- The rear cover of an X-ray detector, beside which patients stand and lie.
- Datum: the middle of the detector's face, which looks at the patient; depth runs backward.
- It meets a front frame at depth 38: 520 wide, 580 high, corners of 60 mm radius.
- Behind, a round cap with a 328 mm rim sits on it at depth 260.
- A carrying block comes out on the far side: depth 88 to 138, heights −80 to 143, corners of 5 mm radius.
- On the near side a slot bezel reaches to depth 76, heights ±246, rear corners of 10 mm radius.
- Four M4 screws inside, 232 mm to the sides, are driven from behind through lugs glued to its wall: heights ±106 on the near side, −106 and 166 on the far side.
- No sharp edges; wiped with disinfectant; knocks only.
- 200 a year, no steel moulds.

A rounded rectangle has to become a circle within 222 mm. Vacuum-formed ABS suits that at 200 a year: one simple mould, and a 3 mm wall that takes knocks. Forming stretches about 0.30 m² of sheet to 0.56 m², so the sheet must be 6 mm thick to leave some 3 mm on average. It is painted afterwards.

Forming asks for draft and soft corners. The first 70 mm are a nearly straight band that narrows by 4 mm a side, about 3°. From there the corner radius grows from 60 to 160 mm and the section shrinks to a 332 mm end for the cap, with no undercut on the way.

All openings are routed later. The notches for block and bezel run out through the front edge, so the dome slides on from behind with both in place; beside and behind the block they leave 3 mm, and 2.2 mm at its corners. Four 10 mm holes let a driver and an M4 head through. A 200 mm opening in the end lies under the cap.

In front of the block the notch alone would leave a hole 49.5 mm deep and 229 mm high, through which fingers and disinfectant reach the detector's inside. The dome can't close it, as a wall there wouldn't pass the block. The front frame's designer is therefore asked for a 3 mm ABS strip, heights −82 to 145, glued inside the frame's far edge from depth 10 and reaching to depth 87. The frame's wall has 3° of draft, so the strip is bent inward by 3° at depth 38: it then runs straight back and ends flush with the dome, where a flat one would stand 2.4 mm proud. The notch is drawn to leave 1 mm above and below the strip, and the block lies 1 mm behind it. The strip must be added before the dome is made; until then the hole stays open.

The part in build123d (millimetres):

```python
"""Dome. The origin is the brief's datum; depth runs along -x, the far side is at +y, and z is up."""

import math
from functools import cache
from build123d import *

WALL = 3
HOUSING_Y = 260
HOUSING_Z = 290
HOUSING_R = 60
FRAME_DEPTH = 38
BEZEL_X = -76
BEZEL_BACK = -232
BEZEL_Z = 246
BAND_X, CREASE = -108, 0.4                      # where band meets dome; inside, the crease lies this share of a wall nearer the rim
DOME = [(BAND_X, 256, 286, 60), (-150, 243, 265, 88), (-195, 221, 234, 122), (-230, 196, 202, 147), (-260, 166, 166, 160)]
DOME_X, DOME_RUN_OUT = DOME[-1][0], (-266, 136, 136, 133)
CHASSIS_X, CHASSIS_T = -80, 8
CHASSIS_BACK = CHASSIS_X - CHASSIS_T
NECK_Y = (175, 262)
NECK_W = 50
NECK_Z = (-80, 143)
BEZEL_NOTCH = ((BEZEL_X - 1, -20), (-BEZEL_Z - 1, BEZEL_Z + 1), 10)
NECK_NOTCH, DOME_OPENING = ((CHASSIS_BACK - NECK_W - 3, -20), (NECK_Z[0] - 3, NECK_Z[1] + 3), 10), 200
AXES = {"x": Vector(1, 0, 0), "y": Vector(0, 1, 0), "z": Vector(0, 0, 1)}
CUT = Mode.SUBTRACT


def plane(axis, at):
    """The sketch plane square to an axis: "x" has (y, z), "y" has (x, z), "z" has (x, y)."""
    return {"x": Plane.YZ.offset(at), "y": Plane.XZ.offset(-at), "z": Plane.XY.offset(at)}[axis]


def both(size, about=0):
    return (about - size, about + size)


def outline(points):
    """A polygon; a third number rounds that corner."""
    corners, spots = [Vector(p[0], p[1]) for p in points], []
    for k, corner in enumerate(corners):
        r = points[k][2] if len(points[k]) > 2 else 0
        back, on = ((corners[n % len(corners)] - corner).normalized() for n in (k - 1, k + 1))
        half = math.acos(max(-1, back.dot(on))) / 2
        arc = r and [corner + back * (r / math.tan(half)), corner + (back + on).normalized() * (r / math.sin(half) - r), corner + on * (r / math.tan(half))]
        spots.append(arc or [corner])
    edges = []
    for spot, after in zip(spots, spots[1:] + spots[:1]):
        edges += [Edge.make_three_point_arc(*spot)] if len(spot) == 3 else []
        edges += [Edge.make_line(spot[-1], after[0])] if (after[0] - spot[-1]).length > 1e-6 else []
    return Face(Wire(edges))


def oblong(us, vs, r=0):
    return outline([(us[0], vs[0], r), (us[1], vs[0], r), (us[1], vs[1], r), (us[0], vs[1], r)])


def shifted(points, by):
    """The polygon with every side moved to its left; rounded corners keep their centres."""
    out = []
    for k, p in enumerate(points):
        a, b, c = (Vector(q[0], q[1]) for q in (points[k - 1], p, points[(k + 1) % len(points)]))
        n, m = (AXES["z"].cross(way.normalized()) for way in (b - a, c - b))
        moved = b + (n + m) * (by / (1 + n.dot(m)))
        out.append((moved.X, moved.Y, p[2] - by * math.copysign(1, n.cross(m).Z) if len(p) > 2 and p[2] else 0))
    return out


def pad(sketch, axis, a, b, mode=Mode.ADD):
    extrude(plane(axis, a) * sketch, amount=b - a, dir=AXES[axis], mode=mode)


def block(xs, ys, zs, mode=Mode.ADD):
    pad(oblong(xs, ys), "z", *zs, mode)


def rods(axis, points, d, a, b, mode=Mode.ADD):
    with Locations(*[plane(axis, (a + b) / 2).location * Pos(*p) for p in points]):
        Cylinder(d / 2, abs(b - a), mode=mode)


def holes(axis, points, d, a, b):
    rods(axis, points, d, a, b, CUT)


DOME_HOLES = [(-232, 106), (-232, -106), (232, 166), (232, -106)]


def housing_corners(y, z, r):
    return [(y, -z, r), (y, z, r), (-y, z, r), (-y, -z, r)]


def dome_body(inset):
    """A band with draft, then a dome that turns from a rounded rectangle into a circle."""
    def row(k):
        x, *sizes = DOME[k]
        before, after = DOME[max(k - 1, 0)], [*DOME, DOME_RUN_OUT][k + 1]
        reach = lambda r: (r[1], r[2], (r[1] + r[2] - 2 * r[3]) / math.sqrt(2) + r[3])
        dy, dz, corner = (inset * math.hypot(1, (a - b) / (before[0] - after[0])) if k else inset for a, b in zip(reach(before), reach(after)))
        r = sizes[2] + (corner - (dy + dz) / math.sqrt(2)) / (math.sqrt(2) - 1)
        return plane("x", x if k else x + CREASE * inset) * outline(housing_corners(sizes[0] - dy, sizes[1] - dz, r))
    rim = plane("x", -FRAME_DEPTH - 0.5 + inset) * outline(shifted(housing_corners(HOUSING_Y, HOUSING_Z, HOUSING_R), inset))
    with BuildPart() as part:
        loft([row(k) for k in range(len(DOME))])
        loft([rim, row(0)], ruled=True)
        block((DOME_X - 10, DOME_X + inset), both(300), both(300), CUT)
    return part.part


@cache
def make_dome():
    with BuildPart() as part:
        add(dome_body(0))
        add(dome_body(WALL), mode=CUT)
        holes("x", [(0, 0)], DOME_OPENING, DOME_X, DOME_X + WALL)
        holes("x", DOME_HOLES, 10, DOME_X, BAND_X)
        pad(oblong(*BEZEL_NOTCH), "y", -HOUSING_Y - 5, BEZEL_BACK + 5, CUT)
        pad(oblong(*NECK_NOTCH), "y", NECK_Y[0], HOUSING_Y + 5, CUT)        # open in front of the block until the front frame has its strip
    return part.part


result = make_dome()
```
